Our loader steers by bending at a vertical hinge with two pivots, one above the other. Please design the part that carries one pivot from the front frame; the same part should serve both.

Take the hinge axis as datum, with y pointing rearward. The front frame ends in a flat upright plate, 620 mm wide, with its rear face at y = -270. On the axis sits a steel pivot boss, 90 mm outside and 89.5 mm long, which your part holds at mid-length. The boss turns between two rear-frame plates 100 mm apart. The rear frame swings 40° each way, and its flat bulkhead stands at y = +250. At full lock a stop bears on the flank of the lower one.

Loads are 47 kN fore and aft and about 15 kN vertically. It lives in mud and water. We need 20 a year.

The part has to reach 270 mm from the front frame and hold a boss against a pull and a vertical load. A flat plate does both, so it is laser-cut from 25 mm S355, welded and painted.

The vertical load sets the root. 15,000 N × 270 mm on a section 440 wide and 25 thick gives 88 MPa. The bending fades toward the axis, so both flanks run straight from the wide root to a nose of 85 mm radius. Straight flanks also give the stop a flat edge to meet.

The pull is weakest beside the boss: 47,000 N over (170 - 90.4) × 25 mm² is 24 MPa. The nose stays 165 mm clear of the bulkhead at every steering angle.

The hole is 90.4 mm, so the boss slides in with 0.2 mm all round before welding. The outline is symmetrical, which lets one cut part serve at either height and either way up.

CAD program (build123d, mm):

```python
"""Hinge tongue."""

import math
from build123d import *

WELD_GAP = 0.4  # a cut hole over what is welded into it
WHEELBASE = 2300
PLATE, THICK_PLATE = 20, 25
BIG, SMALL = 50, 40  # the two sizes of pin
BOSS = {BIG: (90, 55), SMALL: (70, 44)}  # outside, seat of the bush
BACK_Y = 860
HINGE_Y = WHEELBASE / 2
HINGE_HALF = 220
HINGE_R = 85


def on(angle, radius):
    return radius * math.cos(math.radians(angle)), radius * math.sin(math.radians(angle))


def upward(wire):
    face = Face(wire)
    return face if face.normal_at().Z > 0 else -face


def tangent(a, b):
    """Where a line leaves circle a and meets circle b, going counter-clockwise, and its outward direction."""
    out = math.degrees(math.atan2(b[1] - a[1], b[0] - a[0]) - math.acos((a[2] - b[2]) / math.dist(a[:2], b[:2])))
    return Vector(*a[:2]) + Vector(*on(out, a[2])), Vector(*b[:2]) + Vector(*on(out, b[2])), out


def wrapped(circles, grow=0):
    """A flat outline drawn counter-clockwise round circles (x, y, radius); a negative radius is a hollow."""
    circles, edges = [(x, y, r + grow) for x, y, r in circles], []
    lines = [tangent(a, b) for a, b in zip(circles, circles[1:] + circles[:1])]
    for k, (x, y, r) in enumerate(circles):
        (_, first, come), (last, ahead, go) = lines[k - 1], lines[k]
        if (last - first).length > 1e-6:
            turn = (go - come) % 360 if r > 0 else -((come - go) % 360)
            edges.append(Edge.make_three_point_arc(first, Vector(x, y) + Vector(*on(come + turn / 2, r)), last))
        edges.append(Edge.make_line(last, ahead))
    return upward(Wire(edges))


BOSS_SEAT = BOSS[BIG][0] + WELD_GAP


def plate(outline, thickness, *holes):
    """A cut plate lying on z = 0; each row of holes is a diameter and its places."""
    with BuildPart() as part:
        with BuildSketch():
            add(outline)
            for d, spots in holes:
                with Locations(*spots):
                    Circle(d / 2, mode=Mode.SUBTRACT)
        extrude(amount=thickness)
    return part.part


TONGUE = [(-HINGE_HALF, BACK_Y + PLATE - HINGE_Y, 0), (HINGE_HALF, BACK_Y + PLATE - HINGE_Y, 0), (0, 0, HINGE_R)]

result = plate(wrapped(TONGUE), THICK_PLATE, (BOSS_SEAT, [(0, 0)]))
```
